This part carries the output shaft and 0.1 litre of oil in a geared servo drive, and hangs the whole 15 kg drive on a machine wall. Measured from the wall face and the output axis, the wall offers a 48 mm bore, 8 mm deep, and six M5 screws on a 61 mm circle; two 20 x 42 x 15 tapered roller bearings stand back to back with outer faces 5 and 58 mm behind it, a 17 x 30 x 7 seal ends at it, and a 57.5 mm gear turns from 63 to 79 mm. A plate, 99 mm wide and from 88 mm above to 39.5 mm below the axis, closes the part at 74.5 mm, with M6 screws 42.5 mm to each side at heights 80, 25 and -29 mm and 5 mm dowels at (42.5, 52) and (-42.5, -2). Oil plugs are M12 x 1.5 above and M10 x 1 below. A 48 x 23 mm rating plate sits on top, on two 2 mm grooved pins 40 mm apart. The shaft brings 1 kN radially, 0.5 kN axially and 24 N m; 3,000 are needed a year.

The case has to hold two bearings in line, keep oil in and carry the drive from its front face. Cast iron, sand cast round one core, gives the closed front and the open back through which the gear goes in. The outside has 1.2 degrees of draft.

Both bearing seats are one 42 mm bore, cut from the back in a single line. Two circlip grooves take the thrust, so no shoulder interrupts the bore. A 54 mm boss leaves 6 mm of iron round the seats, and a 22 mm web ties it to the floor. An 8 mm channel under the cups leads oil to the front bearing and the seal, which would otherwise sit beyond the splash.

Pads inside the thin walls give the oil plugs their full thread. The walls thicken toward the joint to make room for the M6 threads. Five shallow grooves run along each side.

The pilot as drawn misses the wall: it is 8 mm long in a bore 8 mm deep, so it can touch bottom before the flange face seats. PILOT_FACE must change from -8 to -7.5. That leaves 0.5 mm free at the bottom, and behind its 0.5 mm lead-in the seal's bore keeps the 7 mm that the seal needs.

CAD program (CadQuery, mm):

```python
"""Gear case.

The origin lies in the wall face on the motor's axis, 36 mm above the output axis.
Z runs from the wall toward the joint, Y is up, and X runs to the right as seen from the joint.
"""

from math import radians, sqrt, tan
import cadquery as cq

PILOT_FACE = -8
CASE_FRONT, RAMP_START, RAMP_END, CASE_JOINT = 23, 52, 61, 74.5
LEAD_IN = 0.5
DRAFT = 1.2
LEAN = tan(radians(DRAFT))
OUTPUT_BEARING = (20, 42, 15)
OUTPUT_SEAL = (17, 30, 7)
CLIP_42 = (44.5, 1.75, 1.85, 4.1, 5.9)  # DIN 472: groove diameter, thickness, groove width, back, lug
PITCH = {3: 0.5, 4: 0.7, 5: 0.8, 6: 1, 8: 1.25}
CENTRES = 36
OUTER_BEARING_AT, INNER_BEARING_AT = 5, 43  # back to back, their cups against the case's two circlips
HUB_D, PILOT_D, HUB_FILLET = 72, 48, 2
FLANGE_CIRCLE, FLANGE_HOLES, FLANGE_THREAD, FLANGE_DEPTH = 61, 6, 5, 10
BODY = (88, 47, -73)  # width, top and bottom where the ramp starts
JOINT = (99, 52, -75.5)  # the same at the joint
BODY_CORNER, BODY_EDGE = 4, 3
GROOVES, GROOVE_PITCH, GROOVE_MIDDLE, GROOVE_R, GROOVE_DEPTH, GROOVE_END = 5, 24, -14.5, 4, 1.8, 48
ROOM, ROOM_CORNER, ROOM_FRONT = (73, 38, -67.5), 8, 29
ROOM_DRAFT = 2
BOSS_D, BOSS_END, BOSS_WEB, BOSS_BLEND = 54, 60, 22, 3
SEAL_BACK, BORE_FLOOR, SEAL_SHOULDER_D = 0, 2, 26
OIL_WAY_D, OIL_WAY_DROP, OIL_WAY_END = 8, 24, 6  # a channel under both cups joins the sump to the front bearing and the seal
JOINT_X = 42.5
CASE_SCREWS = [(side * JOINT_X, y) for side in (-1, 1) for y in (44, -11, -65)]
DOWELS, DOWEL_D, DOWEL_L = [(JOINT_X, 16), (-JOINT_X, -38)], 5, 14
CASE_THREAD_DEPTH = 11.5
TOP_SEAT, FILLER_SEAT, DRAIN_SEAT, PLUGS_AT = 46, 45, -71, 39
FILLER_X, FILLER = -28.5, (12, 1.5, 17, 3, 6, 12)  # DIN 908: thread, pitch, head, head height, key, thread length
DRAIN_X, DRAIN = 28.5, (10, 1, 14, 3, 5, 8)
FILLER_WALL, DRAIN_WALL, PAD_REACH, PAD = 11, 7.5, 9, 24  # pads inside that take the plugs' whole threads
RATING_PLATE = (48, 23, 0.5)
RATING_X = 7
RATING_AT = 39
RIVET_PITCH = 40
RIVET_D = 2
RIVET_L = 5


def panel(size, corner, z, grow=0):
    """A rounded rectangle (width, top, bottom) at z, grown all round."""
    width, top, bottom = size
    sketch = cq.Sketch().rect(width + 2 * grow, top - bottom + 2 * grow).vertices().fillet(corner + grow)
    return sketch.moved(cq.Location((0, (top + bottom) / 2, z)))


def drill_depth(d, depth):
    """The full diameter of a tapping drill runs past its thread."""
    return depth + 2 * PITCH[d]


def tapped_hole(spots, d, depth):
    """Cuts blind threads, with their tapping drills, downward at the given spots."""
    return spots.cboreHole(d - PITCH[d], d, depth, drill_depth(d, depth))


CASE_CLIPS = (OUTER_BEARING_AT + OUTPUT_BEARING[2], INNER_BEARING_AT - CLIP_42[1])
CASE_GROOVES = (CASE_CLIPS[0] + CLIP_42[1] - CLIP_42[2], CASE_CLIPS[1])  # each clip lies on the flank that its cup pushes it to
PLATE_SEAT = (RATING_PLATE[0] + 2, RATING_PLATE[1] + 2, 3.5)


def case_panel(z):
    """The gear case's outside at a station: drafted, and swelling in an S from body to joint."""
    part = min(max((z - RAMP_START) / (RAMP_END - RAMP_START), 0), 1)
    part = part * part * (3 - 2 * part)
    size = [a + (b - a) * part for a, b in zip(BODY, JOINT)]
    return panel(size, BODY_CORNER + part, z, LEAN * (z - RAMP_START - part * (CASE_JOINT - RAMP_START)))


def case_skin():
    """The gear case's box as cast, with its side grooves."""
    body = (
        cq.Workplane()
        .placeSketch(case_panel(RAMP_START))
        .extrude(CASE_FRONT - RAMP_START, taper=DRAFT)
        .faces("<Z")
        .edges()
        .fillet(BODY_EDGE)
    )
    stations = [case_panel(RAMP_START + (RAMP_END - RAMP_START) * k / 6) for k in range(7)]
    ramp = cq.Workplane().placeSketch(*stations).loft()
    rim = cq.Workplane().placeSketch(case_panel(RAMP_END)).extrude(CASE_JOINT - RAMP_END, taper=-DRAFT)
    cutter = groove_cutter().val()
    grooves = (
        cq.Workplane(origin=(0, GROOVE_MIDDLE, GROOVE_END))
        .rarray(BODY[0] + 2 * (GROOVE_R - GROOVE_DEPTH), GROOVE_PITCH, 2, GROOVES)
        .eachpoint(lambda loc: cutter.moved(loc))
    )
    return body.union(ramp).union(rim).cut(grooves)


def groove_cutter():
    length = GROOVE_END - CASE_FRONT + 1
    return (
        cq.Workplane("XZ")
        .moveTo(GROOVE_R + length * LEAN, -length)
        .lineTo(GROOVE_R, 0)
        .tangentArcPoint((0, GROOVE_R), relative=False)
        .lineTo(0, -length)
        .close()
        .revolve(360, (0, 0, 0), (0, 1, 0))
    )


def boss_outline(z):
    """The bearing boss and its web at z, drafted from the boss's end."""
    grow = (BOSS_END - z) * tan(radians(ROOM_DRAFT))
    r, web = BOSS_D / 2 + grow, BOSS_WEB / 2 + grow
    blend_x = BOSS_WEB / 2 + BOSS_BLEND
    blend_y = -sqrt((BOSS_D / 2 + BOSS_BLEND) ** 2 - blend_x**2)
    part = r / (BOSS_D / 2 + BOSS_BLEND)
    return (
        cq.Workplane(origin=(0, -CENTRES, z))
        .moveTo(-web, -CENTRES)
        .lineTo(web, -CENTRES)
        .lineTo(web, blend_y)
        .tangentArcPoint((blend_x * part, blend_y * part), relative=False)
        .threePointArc((0, r), (-blend_x * part, blend_y * part))
        .tangentArcPoint((-web, blend_y), relative=False)
        .close()
        .val()
    )


def case_room():
    """The oil room, round the bearing boss, its web and the plugs' pads."""
    boss = cq.Solid.makeLoft([boss_outline(BOSS_END), boss_outline(ROOM_FRONT - 1)], True)
    room = (
        cq.Workplane()
        .placeSketch(panel(ROOM, ROOM_CORNER, CASE_JOINT))
        .extrude(ROOM_FRONT - CASE_JOINT, taper=ROOM_DRAFT)
        .cut(cq.Workplane(obj=boss))
        .faces("<Z")
        .edges()
        .fillet(2)
    )
    pad = cq.Sketch().rect(PAD, PAD).vertices().fillet(1.5)
    spots = [
        (FILLER_X + PAD_REACH - PAD / 2, FILLER_SEAT - FILLER_WALL + PAD / 2),
        (DRAIN_X - PAD_REACH + PAD / 2, DRAIN_SEAT + DRAIN_WALL - PAD / 2),
    ]
    for x, y in spots:
        room = room.cut(
            cq.Workplane()
            .placeSketch(pad.moved(cq.Location((x, y, PLUGS_AT + PAD_REACH))))
            .extrude(ROOM_FRONT - PLUGS_AT - PAD_REACH - 1, taper=-ROOM_DRAFT)
        )
    return room


def case_hub():
    """The hub with its pilot, and a drafted root inside the box."""
    fillet = HUB_FILLET - 0.01
    root = HUB_D / 2 + HUB_FILLET
    return (
        cq.Workplane("XZ", origin=(0, -CENTRES, 0))
        .moveTo(0, PILOT_FACE)
        .lineTo(PILOT_D / 2 - LEAD_IN, PILOT_FACE)
        .lineTo(PILOT_D / 2, PILOT_FACE + LEAD_IN)
        .lineTo(PILOT_D / 2, 0)
        .lineTo(HUB_D / 2 - LEAD_IN, 0)
        .lineTo(HUB_D / 2, LEAD_IN)
        .lineTo(HUB_D / 2, CASE_FRONT - fillet)
        .tangentArcPoint((HUB_D / 2 + fillet, CASE_FRONT), relative=False)
        .lineTo(root, CASE_FRONT)
        .lineTo(root + (RAMP_END - CASE_FRONT) * LEAN, RAMP_END + 1)
        .lineTo(0, RAMP_END + 1)
        .close()
        .revolve(360, (0, 0, 0), (0, 1, 0))
    )


seal_r, seat_r, shoulder_r = OUTPUT_SEAL[1] / 2, OUTPUT_BEARING[1] / 2, SEAL_SHOULDER_D / 2
bores = [(0, PILOT_FACE), (seal_r + LEAD_IN, PILOT_FACE), (seal_r, PILOT_FACE + LEAD_IN), (seal_r, SEAL_BACK), (shoulder_r, SEAL_BACK), (shoulder_r, BORE_FLOOR),
         (seat_r, BORE_FLOOR), (seat_r, BOSS_END - LEAD_IN), (seat_r + LEAD_IN, BOSS_END), (0, BOSS_END)]

case = case_skin().union(case_hub()).cut(case_room())
case = case.cut(
    cq.Workplane("XZ", origin=(0, -CENTRES, 0)).polyline(bores).close().revolve(360, (0, 0, 0), (0, 1, 0))
)
for z in CASE_GROOVES:
    case = case.cut(cq.Workplane(origin=(0, -CENTRES, z)).circle(CLIP_42[0] / 2).extrude(CLIP_42[2]))

oil_way = cq.Workplane(origin=(0, -CENTRES - OIL_WAY_DROP, BOSS_END))
case = case.copyWorkplane(oil_way).hole(OIL_WAY_D, BOSS_END - OIL_WAY_END)

flange = cq.Workplane("back", origin=(0, -CENTRES, 0))
case = tapped_hole(
    case.copyWorkplane(flange).polarArray(FLANGE_CIRCLE / 2, 0, 360, FLANGE_HOLES), FLANGE_THREAD, FLANGE_DEPTH
)

joint = cq.Workplane(origin=(0, 0, CASE_JOINT))
case = tapped_hole(case.copyWorkplane(joint).pushPoints(CASE_SCREWS), 6, CASE_THREAD_DEPTH)
case = case.copyWorkplane(joint).pushPoints(DOWELS).hole(DOWEL_D, DOWEL_L / 2 + 1)

for plane, seat, (d, _, head, *_, length) in (
    ("ZX", (FILLER_X, FILLER_SEAT, PLUGS_AT), FILLER),
    ("XZ", (DRAIN_X, DRAIN_SEAT, PLUGS_AT), DRAIN),
):
    case = case.cut(cq.Workplane(plane, origin=seat).circle(head / 2 + 1).extrude(5))
    case = case.copyWorkplane(cq.Workplane(plane, origin=seat)).hole(d, length + 2)

plate_width, plate_height, plate_corner = PLATE_SEAT
case = case.cut(
    cq.Workplane(origin=(RATING_X, TOP_SEAT, RATING_AT))
    .box(plate_width, 5, plate_height, centered=(True, False, True))
    .edges("|Y")
    .fillet(plate_corner)
)
case = (
    case.copyWorkplane(cq.Workplane("ZX", origin=(RATING_X, TOP_SEAT, RATING_AT)))
    .pushPoints([(0, -RIVET_PITCH / 2), (0, RIVET_PITCH / 2)])
    .hole(RIVET_D, RIVET_L + 0.5)
)

result = case
```
